Above each end of a hand press's top roller, a bridge takes the upward push of an M8 x 1.25 pressure screw: 2.5 kN at a hand's full force, and up to 3.9 kN when the thread is freshly greased. From the screw's axis, two posts stand 21.5 mm each side, with 8 mm shoulders below the bridge and M5 ends that reach 21.8 mm above them for a nut and a dome nut (10.7 mm together to the end of the thread). Two tie rods cross 14 mm each side and 6 mm above the shoulders, with M5 ends 22.5 mm long and 8 mm shoulders against the inner face, 6.35 mm from the screw's axis; midway between them a 7.94 mm bar, to be bonded, reaches 1.4 mm past that face. The yearly need is 1,000.

This is a short beam with its largest hole where it bends most. At 2.5 kN the moment is 2,500 x 43 / 4 = 27 N m. A section 12.7 mm wide and 12 mm high, less the M8 hole and the bar's socket, sees about 263 MPa, and 410 MPa at 3.9 kN. That rules out 6061, which yields near 275 MPa; 7075 bears about 500 MPa.

The 12 mm height also gives the screw 1.5 diameters of thread. The piece is sawn from bar to 63 mm, milled, drilled and tapped.

The tie-rod holes cross at mid-height, where bending stress is least, and pass 2.2 mm from the post holes; all four are 5.3 mm. The bar's socket is 8 mm across and only 1.5 mm deep. It leaves 0.85 mm beside the M8 thread, the thinnest wall here, also at mid-height.

The part in OpenSCAD (millimetres):

```openscad
// Bridge. Its inner face looks along +y. The origin is on the screw's axis at mid-height, 6 mm above the posts' shoulders.

$fn = 96;

BAR = 12.7; // side plates, blocks and bridges are cut from 1/2 inch aluminium
BRIDGE_L = 63;
BRIDGE_H = 12;
M8 = 8;
M5_CLEAR = 5.3;
CORNER = 0.8; // chamfer on the upright corners of blocks and bridges
ROD_D = 8;
POST_X = 21.5;
UPPER_ROD_X = 14;
MIDDLE_SOCKET = 1.5;
EPS = 0.01;

module bar_profile() {
    hull() {
        square([BRIDGE_L - 2 * CORNER, BAR], center = true);
        square([BRIDGE_L, BAR - 2 * CORNER], center = true);
    }
}

module bridge() {
    difference() {
        linear_extrude(height = BRIDGE_H, center = true)
            bar_profile();

        cylinder(d = M8, h = BRIDGE_H + 2 * EPS, center = true);

        for (x = [-POST_X, POST_X])
            translate([x, 0, 0])
                cylinder(d = M5_CLEAR, h = BRIDGE_H + 2 * EPS, center = true);

        translate([0, BAR / 2 - MIDDLE_SOCKET, 0])
            rotate([-90, 0, 0])
                cylinder(d = ROD_D, h = MIDDLE_SOCKET + EPS);

        for (x = [-UPPER_ROD_X, UPPER_ROD_X])
            translate([x, 0, 0])
                rotate([-90, 0, 0])
                    cylinder(d = M5_CLEAR, h = BAR + 2 * EPS, center = true);
    }
}

bridge();
```
